Each of a toy quadcopter's four folding arms needs a main body that carries motor and rotor; that makes 400,000 a year. Take the fold axis as datum, x along the arm, z from the ground. The arm turns on a 6 mm post, under a fixed face at z 13.8, in a fork slot 12.26 mm wide. The rotor's axis is at x 42, with a 2 mm shaft in two bushes of 3.5 × 3 mm, their outer faces at z 5.8 and 26.6. It lifts up to 0.5 N.

The motor, 8.5 × 20 mm, stands at x 29 with its pinion down and its front face at z 6. It drives a gear 23 mm across at z 2 to 4.4. Its two leads, with a plug of 7.5 × 3.2 mm already on, run down beside it and inward past the post. A cap with two 3 mm snap legs at y ±6 covers it and catches at z 16.5. A floor and a gear guard close the arm below, with screws at (18.6, ±3.3) and (56.7, 0). Blades pass above z 36. An accessory guard needs a socket in the outer rim.

The gears need their 13 mm centre distance held closely, so motor sleeve and rotor tower belong in one moulding. I choose ABS with 1.0 mm walls, open below. One slide forms the guard's socket, 15 × 3 mm.

The pod is 30 mm across, which leaves 2.5 mm round the gear. The motor stands on a lip at z 6, and three straight ribs, each overlapping the can by 0.05 mm, grip it without glue. A way 4.4 mm wide runs down the sleeve and through the lip, so the plug passes. If the slit in the sleeve's back ended at the neck's roof, z 12.8, a skin of the sleeve only 0.2 mm thick would be left behind the leads above it, which ABS will not fill. The slit therefore runs on up to the pod's roof at z 19, and the pod's own 1 mm wall stands behind the leads.

The rotor tower is only 5.4 mm thick. Its bushes are therefore a light press, 0.04 mm, in walls of nearly 1 mm.

At the fold, a sleeve bored 6.2 mm runs on the post. Full lift bends the arm there with 0.5 × 42 = 21 mN·m, and a hard landing with far more. Three ribs tie the sleeve to the neck's roof and fade out between x 10 and 15, where the leads need the room. The neck is 12.2 mm wide to fit the fork.

CAD program (CadQuery, mm):

```python
"""Arm upper."""

import math
import cadquery as cq

ARM_LENGTH = 42  # fold axis to rotor axis
WALL = 1.0
RIB = 0.9
DRAFT, RIB_DRAFT = math.tan(math.radians(1)), math.tan(math.radians(0.6))
PILOT_D = 1.35
BOSS_D = 3.7
LEAD_IN = 0.3
POST_D = 6
POST_PLAY = 0.2
DETENT_T = 1.3
NECK_HALF, NECK_BOTTOM, NECK_TOP, NECK_BEVEL, RING_R = 6.1, 6.3, 13.8, 0.8, 6.5
NECK_SPLIT = NECK_BOTTOM + WALL
NECK_RIBS_Y, NECK_RIB_X, NECK_RIB_Z = (-2.2, 0, 2.2), (10, 15), 8.8  # tie the pivot's sleeve to the neck, and run out between these x
NECK_WALL_START = 1.5  # the side walls reach on beside the sleeve
ARM_SCREWS = [(18.6, 3.3), (18.6, -3.3)]
POD_R, POD_TOP, POD_BEVEL, POD_FACE, POD_FACE_HALF, POD_CORNER = 15, 20, 1.1, 22.5, 8.8, 2.2
PLINTH_TOP, PLINTH_R = 23, 4.5
RIM_NOTCH_ANGLES, RIM_NOTCH_W, RIM_NOTCH_R, RIM_NOTCH_Z = (67, 112, -67, -112), 3, 11.8, 16.3
GUARD_SLOT_W, GUARD_SLOT_Z = 15, (8.5, 11.5)
NUB_X, NUB_D, NUB_TIP_D, NUB_TOP = ARM_LENGTH + POD_R - 0.3, 5.2, 3, 8.1
NUB_SPLIT = 2.5
NUB_PILOT_END = 7.1
BEARING_TOWER_D, BEARING_TOWER_Z = 5.4, (6, 26.4)
CAP_D = 12
CAP_LEG_W = 3
CAP_CATCH = 16.5
LEAD_WAY_R = 5.05
LEAD_WAY_W = 4.4
MODULE = 0.4
PINION_TEETH = 9
GEAR_TEETH = 56
MOTOR_X = ARM_LENGTH - MODULE * (PINION_TEETH + GEAR_TEETH) / 2
MOTOR_D = 8.5
MOTOR_Z = 6
MOTOR_GRIP = 13
SHAFT_D = 2
BUSH_D = 3.5
BUSH_L = 3
BUSH_PROUD = 0.2
BUSH_GRIP = 0.04
CRUSH, CRUSH_D, CRUSH_ANGLES = 0.05, 0.8, (0, 130, 230)  # straight ribs in the motor's slit sleeve: overlap, width, places


def outline(corners, z=0.0, inset=0.0):
    """The closed outline through corners (x, y, radius), anticlockwise, moved inward by inset."""
    ends = []
    for k, (x, y, radius) in enumerate(corners):
        here = cq.Vector(x, y, z)
        before, after = (cq.Vector(*corners[(k + step) % len(corners)][:2], z) for step in (-1, 1))
        a, b = (here - before).normalized(), (after - here).normalized()
        turn = math.atan2(a.cross(b).z, a.dot(b))
        inward = cq.Vector(-a.y - b.y, a.x + b.x, 0).normalized()
        here = here + inward * (inset / math.cos(turn / 2))
        r = max(radius - math.copysign(1, turn) * inset, 0.2) if radius else 0
        reach, bulge = r * math.tan(abs(turn) / 2), math.copysign(r / math.cos(turn / 2) - r, turn)
        ends.append((here - a * reach, here + inward * bulge, here + b * reach, r))
    edges = []
    for (start, middle, end, r), following in zip(ends, ends[1:] + ends[:1]):
        if r:
            edges.append(cq.Edge.makeThreePointArc(start, middle, end))
        edges.append(cq.Edge.makeLine(end, following[0]))
    return cq.Wire.assembleEdges(edges)


def stack(corners, *levels):
    """A solid through one outline at levels of (height, inset): walls with their draft and bevels."""
    return cq.Workplane(obj=cq.Solid.makeLoft([outline(corners, z, inset) for z, inset in levels], True))


def rectangle(x0, y0, x1, y1, radius=0):
    (x0, x1), (y0, y1) = sorted((x0, x1)), sorted((y0, y1))
    return [(x0, y0, radius), (x1, y0, radius), (x1, y1, radius), (x0, y1, radius)]


def rib(x0, y0, x1, y1, root, tip):
    """A rib or notch that has this size at its tip and grows toward its root."""
    return stack(rectangle(x0, y0, x1, y1), *sorted([(tip, 0), (root, -RIB_DRAFT * abs(tip - root))]))


def turned(*profile):
    """A solid of revolution about z through (radius, z), closed on the axis."""
    points = [(0, profile[0][1]), *profile, (0, profile[-1][1])]
    return cq.Workplane("XZ").polyline(points).close().revolve(360, (0, 0, 0), (0, 1, 0))


def boss(d, root, tip):
    """A boss or bore that has this diameter at its tip and grows toward its root."""
    return turned((d / 2 + RIB_DRAFT * abs(tip - root), root), (d / 2, tip))


def seat(mouth, end, d, taper=0.0):
    """A blind hole with a lead-in at its mouth."""
    step = math.copysign(LEAD_IN, end - mouth)
    return turned((d / 2 + LEAD_IN * 0.7, mouth), (d / 2, mouth + step), (d / 2 - taper * abs(end - mouth), end))


def pilot(mouth, end):
    """The hole that a tapping screw forms its thread in."""
    return seat(mouth, end, PILOT_D + 0.06, RIB_DRAFT)


def teardrop(x0, r0, x1, r1, z0, z1, slope):
    """Two circles on the x axis joined by their tangents, narrowing upward by slope."""
    def ring(z, inset):
        a, b, turn = r0 - inset, r1 - inset, math.acos((r0 - r1) / (x1 - x0))
        p, q = (x0 + a * math.cos(turn), a * math.sin(turn)), (x1 + b * math.cos(turn), b * math.sin(turn))
        return (
            cq.Workplane("XY", origin=(0, 0, z))
            .moveTo(p[0], -p[1])
            .lineTo(q[0], -q[1])
            .threePointArc((x1 + b, 0), q)
            .lineTo(*p)
            .threePointArc((x0 - a, 0), (p[0], -p[1]))
            .close()
            .val()
        )
    return cq.Workplane(obj=cq.Solid.makeLoft([ring(z0, -slope * (z1 - z0)), ring(z1, 0)], True))


def pod(*levels):
    """The pod's outline, round about the rotor and tapering to the neck, at levels of (height, inset)."""
    back = ARM_LENGTH - POD_FACE
    turn = math.atan2(POD_FACE_HALF, -back) - math.acos(POD_R / math.hypot(back, POD_FACE_HALF))
    x, y, r = ARM_LENGTH + POD_R, POD_R * math.tan(turn / 2), POD_R - 0.1
    return stack([(POD_FACE, -POD_FACE_HALF, POD_CORNER), (x, -y, r), (x, y, r), (POD_FACE, POD_FACE_HALF, POD_CORNER)], *levels)


def neck(*levels):
    return stack(rectangle(0, -NECK_HALF, POD_FACE + 3.5, NECK_HALF), *levels)


def arm_body(wall=0.0):
    """Pod, plinth and neck of the arm's upper half; with a wall, the room inside them."""
    lean, knee = (POD_TOP - WALL) * DRAFT, wall * 0.4
    sides = wall * 1.02
    return (
        pod((WALL, sides), (POD_TOP - POD_BEVEL - knee, sides + lean), (POD_TOP - wall, lean + POD_BEVEL + knee))
        .union(neck((NECK_SPLIT, sides), (NECK_TOP - NECK_BEVEL - knee, sides + 0.1), (NECK_TOP - wall, 0.1 + NECK_BEVEL + knee)))
        .union(teardrop(MOTOR_X, CAP_D / 2 - wall, ARM_LENGTH, PLINTH_R - wall, POD_TOP - 1.2, PLINTH_TOP - wall, 0.08))  # its room starts high, to leave the pod's rear wall whole
    )


def riser_notch():
    """The pod's wall under the neck, which the gear guard closes."""
    return rib(POD_FACE - 2, -NECK_HALF, POD_FACE + 2.2, NECK_HALF, 0, NECK_SPLIT)


def nub_notch():
    """The pod's wall under the nub, where the guard's ear stands."""
    return boss(NUB_D + 0.2, 0, NUB_SPLIT).translate((NUB_X, 0, 0))


def rim_notches():
    """Four vents in the pod's rim, round at both ends."""
    notch = rib(RIM_NOTCH_R, -RIM_NOTCH_W / 2, POD_R + 1, RIM_NOTCH_W / 2, POD_TOP + 1, RIM_NOTCH_Z)
    notch = notch.edges().filter(lambda edge: edge.Center().z < POD_TOP and edge.Center().x < POD_R).fillet(RIM_NOTCH_W / 2 - 0.2)
    return [notch.rotate((0, 0, 0), (0, 0, 1), angle).translate((ARM_LENGTH, 0, 0)) for angle in RIM_NOTCH_ANGLES]


def guard_slot():
    """The socket for a propeller guard."""
    (low, high), half = GUARD_SLOT_Z, GUARD_SLOT_W / 2
    rings = [
        cq.Wire.makePolygon(
            [cq.Vector(x, -half - g, low - g), cq.Vector(x, half + g, low - g), cq.Vector(x, half + g, high + g), cq.Vector(x, -half - g, high + g)],
            close=True,
        )
        for x, g in ((ARM_LENGTH + 10.5, 0), (ARM_LENGTH + POD_R + 5, 0.2))
    ]
    return cq.Workplane(obj=cq.Solid.makeLoft(rings, True))


def crush_ribs():
    """Round ribs up the motor's bore, which grip the can along their whole length."""
    r, top = CRUSH_D / 2, MOTOR_Z + MOTOR_GRIP
    one = turned((r + CRUSH, MOTOR_Z), (r + CRUSH, top), (r - 0.25, top + 0.8)).translate((MOTOR_D / 2 + r, 0, 0))
    return [one.rotate((0, 0, 0), (0, 0, 1), angle) for angle in CRUSH_ANGLES]


def motor_well():
    """The motor's bore with its lip, and the slots for the cap's legs. The leads' way is open right through the lip: the plug drops through, and the leads swing up into the neck."""
    r, top, slot = MOTOR_D / 2, PLINTH_TOP + 1, CAP_LEG_W / 2 + 0.2
    well = turned((r - 1.1, MOTOR_Z - WALL), (r - 1, MOTOR_Z), (r + 0.05, MOTOR_Z), (r + 0.24, PLINTH_TOP - LEAD_IN), (r + 0.4, PLINTH_TOP), (r + 0.4, top))
    for crush_rib in crush_ribs():
        well = well.cut(crush_rib)
    lead_way = boss(2 * LEAD_WAY_R, top, MOTOR_Z - WALL).intersect(rib(-8, -LEAD_WAY_W / 2, 0, LEAD_WAY_W / 2, top, MOTOR_Z - WALL))
    return (
        well.union(lead_way)
        .union(rib(-slot, -CAP_D / 2 - 0.05, slot, CAP_D / 2 + 0.05, top, CAP_CATCH - 2.5))
        .union(rib(-slot - 0.1, -CAP_D / 2 - 1, slot + 0.1, CAP_D / 2 + 1, top, POD_TOP))
        .translate((MOTOR_X, 0, 0))
    )


def ring_opening():
    """The ring's back is open for the leads."""
    return rib(-RING_R - 2, -RING_R - 2, NECK_WALL_START, RING_R + 2, 0, NECK_TOP - WALL)


def bush_seat(mouth, way):
    """A light press, which the thin tower bears; gear hub and collar trap the bushes against their shoulders."""
    r = (BUSH_D - BUSH_GRIP) / 2
    return turned((r + 0.15, mouth), (r, mouth + way * LEAD_IN), (r, mouth + way * (BUSH_L - BUSH_PROUD)))


low, high = BEARING_TOWER_Z
deck, ceiling = PLINTH_TOP - WALL / 2, NECK_TOP - WALL / 2

nub = turned((NUB_D / 2 - 0.1, NUB_SPLIT), (NUB_TIP_D / 2, NUB_TOP - 0.6), (NUB_TIP_D / 2 - 0.6, NUB_TOP))
arm = (
    arm_body()
    .union(nub.translate((NUB_X, 0, 0)))
    .cut(arm_body(WALL))
    .union(boss(BOSS_D, POD_TOP - WALL / 2, NUB_SPLIT).translate((NUB_X, 0, 0)).intersect(arm_body(WALL / 2)))
    .cut(riser_notch())
    .cut(ring_opening())
    .cut(nub_notch())
)

arm = arm.union(cq.Workplane("XY", origin=(0, 0, NECK_TOP - WALL)).circle(RING_R).extrude(WALL))
arm = arm.union(boss(POST_D + POST_PLAY + 2 * WALL, ceiling, NECK_SPLIT))
bore = (POST_D + POST_PLAY) / 2
web = (
    cq.Workplane("XZ", origin=(0, NECK_HALF, 0))
    .polyline([(0, NECK_RIB_Z), (NECK_RIB_X[0], NECK_RIB_Z), (NECK_RIB_X[1], ceiling), (0, ceiling)])
    .close()
    .extrude(2 * NECK_HALF)
)
for y in NECK_RIBS_Y:
    arm = arm.union(web.intersect(rib(1, y - WALL / 2, POD_FACE, y + WALL / 2, NECK_TOP, NECK_RIB_Z - 0.5)))
arm = arm.cut(turned((bore + 0.03, NECK_SPLIT), (bore - 0.04, NECK_TOP)))

# blend from the neck up to the pod
blend_half = NECK_HALF - NECK_BEVEL - 0.2
blend_plane = cq.Workplane("XZ", origin=(0, blend_half, 0))
blend = (
    blend_plane.moveTo(POD_FACE + 0.6 - 2.85 / 2, NECK_TOP - 0.3 + 2.8 / 2)
    .rect(2.85, 2.8)
    .extrude(2 * blend_half)
    .cut(
        cq.Workplane("XZ", origin=(0, blend_half + 1, 0))
        .moveTo(POD_FACE - 2.25, NECK_TOP + 2.48)
        .circle(2.5)
        .extrude(2 * blend_half + 2)
    )
)
arm = arm.union(blend)

for x, y in ARM_SCREWS:
    arm = arm.union(boss(BOSS_D, ceiling, NECK_BOTTOM + DETENT_T).translate((x, y, 0)))
    arm = arm.cut(pilot(NECK_BOTTOM + DETENT_T, NECK_TOP - WALL - 0.3).translate((x, y, 0)))

sleeve = boss(MOTOR_D + 2 * WALL, deck, MOTOR_Z - WALL).cut(rib(-8, -4, -MOTOR_D / 2 - 0.15, 4, 0, POD_TOP - WALL))  # slit behind the leads, up to the pod's roof
arm = arm.union(sleeve.translate((MOTOR_X, 0, 0)))
for side in (1, -1):  # catches for the cap
    arm = arm.union(rib(MOTOR_X - 2.2, side * (CAP_D / 2 + 0.1), MOTOR_X + 2.2, side * (CAP_D / 2 + 0.1 + RIB), POD_TOP - WALL / 2, CAP_CATCH))

r = BEARING_TOWER_D / 2
arm = arm.union(turned((r, low), (r + 0.17, deck), (r + 0.05, deck), (r, high)).translate((ARM_LENGTH, 0, 0)))
for tool in (bush_seat(low, 1), bush_seat(high, -1), boss(SHAFT_D + 0.5, low, high)):
    arm = arm.cut(tool.translate((ARM_LENGTH, 0, 0)))

arm = arm.cut(pilot(NUB_SPLIT, NUB_PILOT_END).translate((NUB_X, 0, 0)))
for tool in (motor_well(), guard_slot(), *rim_notches()):
    arm = arm.cut(tool)

result = arm
```
